Wet baskets travel from a rinse tank to a spin dryer and drip on the stainless deck between them. We need something there, 40 a year, that keeps this water from spreading to the front and rear of the deck and lets it run back towards the tank. Lengthwise there is 173 mm from the edge of the tank's mouth to the dryer's lid. Measured from the baskets' centreline, the deck is free for 260 mm to the front and 290 mm to the rear, and the tank's mouth reaches 185 mm to each side. Baskets are 316 mm across and pass with their underside 170 mm above the deck. The only load is water and an occasional wipe with a cloth.

A flat sheet with three upright sides does this job: they stop the water at the front, at the rear and at the dryer's end, and the tank's end stays open. I use 1.5 mm 304 stainless, which can be welded to the deck and needs no coating. It is laser cut and folded three times, and its two corners at the dryer's end are welded shut.

The tray is 170 mm long: it begins 2.5 mm over the tank's mouth and ends 5.5 mm before the dryer's lid. A basket that goes down into the tank clears it by 24 mm. It is 370 mm wide, 185 mm to each side of the centreline, in line with the mouth. That puts the front and rear sides 27 mm outside the basket. All three sides stand 26 mm high, far below the passing baskets. One top corner, at the front on the tank's side, is rounded to 12 mm.

The floor is level, so without the third side water would also run out towards the dryer, and spread over the deck to the front and rear. The tank's end sets the other sizes. A tray that stopped 7.5 mm short of the mouth, and was wider than it by 20 mm at the front and 40 mm at the rear, would let water out onto the deck there too. This one drips into the tank.

A film stays on the level floor and has to be wiped off. Drops that fall in the 5.5 mm between the tray and the lid still land on the deck, and need the same cloth.

The model, in CadQuery:

```python
"""Drip tray. The origin is the middle of its underside, below the baskets' centreline; x points from the tank to the dryer, y to the rear.

DRIP_X and DRIP_Y count from the left end and the front of the machine's frame, where the centreline lies at y = 265.
"""

import cadquery as cq

SHEET = 1.5
DRIP_X, DRIP_Y, DRIP_H = (1392, 1562), (80, 450), 26  # as wide as the tank's mouth, and 2.5 over its edge

CORNER_GAP = 0.2  # between the flanges of a folded box, whose corners are then welded shut and dressed; the beads aren't drawn

length = DRIP_X[1] - DRIP_X[0]
width = DRIP_Y[1] - DRIP_Y[0]
x, y = length / 2, width / 2
bend = 2 * SHEET  # outside radius; the inside radius is SHEET
relief = SHEET / 2
x_relief, y_relief = x - bend - relief, y - bend - relief

# floor with the near and far flanges, up to the corner reliefs
tray = (
    cq.Workplane("YZ", origin=(-x, 0, 0))
    .moveTo(-y, DRIP_H)
    .lineTo(-y, bend)
    .tangentArcPoint((bend, -bend))
    .lineTo(y - bend, 0)
    .tangentArcPoint((bend, bend))
    .lineTo(y, DRIP_H)
    .lineTo(y - SHEET, DRIP_H)
    .lineTo(y - SHEET, bend)
    .tangentArcPoint((-SHEET, -SHEET))
    .lineTo(-y + bend, SHEET)
    .tangentArcPoint((-SHEET, SHEET))
    .lineTo(-y + SHEET, DRIP_H)
    .close()
    .extrude(x + x_relief)
)

# right flange, between the corner reliefs
right = (
    cq.Workplane("XZ")
    .moveTo(x_relief, 0)
    .lineTo(x - bend, 0)
    .tangentArcPoint((bend, bend))
    .lineTo(x, DRIP_H)
    .lineTo(x - SHEET, DRIP_H)
    .lineTo(x - SHEET, bend)
    .tangentArcPoint((-SHEET, -SHEET))
    .lineTo(x_relief, SHEET)
    .close()
    .extrude(y_relief, both=True)
)

# above the bends, the flanges run on into the corners
long_walls = (
    cq.Workplane("XY", origin=(0, 0, bend))
    .pushPoints([(0, -y + SHEET / 2), (0, y - SHEET / 2)])
    .rect(length, SHEET)
    .extrude(DRIP_H - bend)
)
right_wall = (
    cq.Workplane("XY", origin=(x - SHEET / 2, 0, bend))
    .rect(SHEET, width - 2 * (SHEET + CORNER_GAP))
    .extrude(DRIP_H - bend)
)

# open at the tank's end only
tray = tray.union(right).union(long_walls).union(right_wall)
tray = tray.edges(cq.selectors.NearestToPointSelector((-x, -y + SHEET / 2, DRIP_H))).fillet(12)

result = tray
```
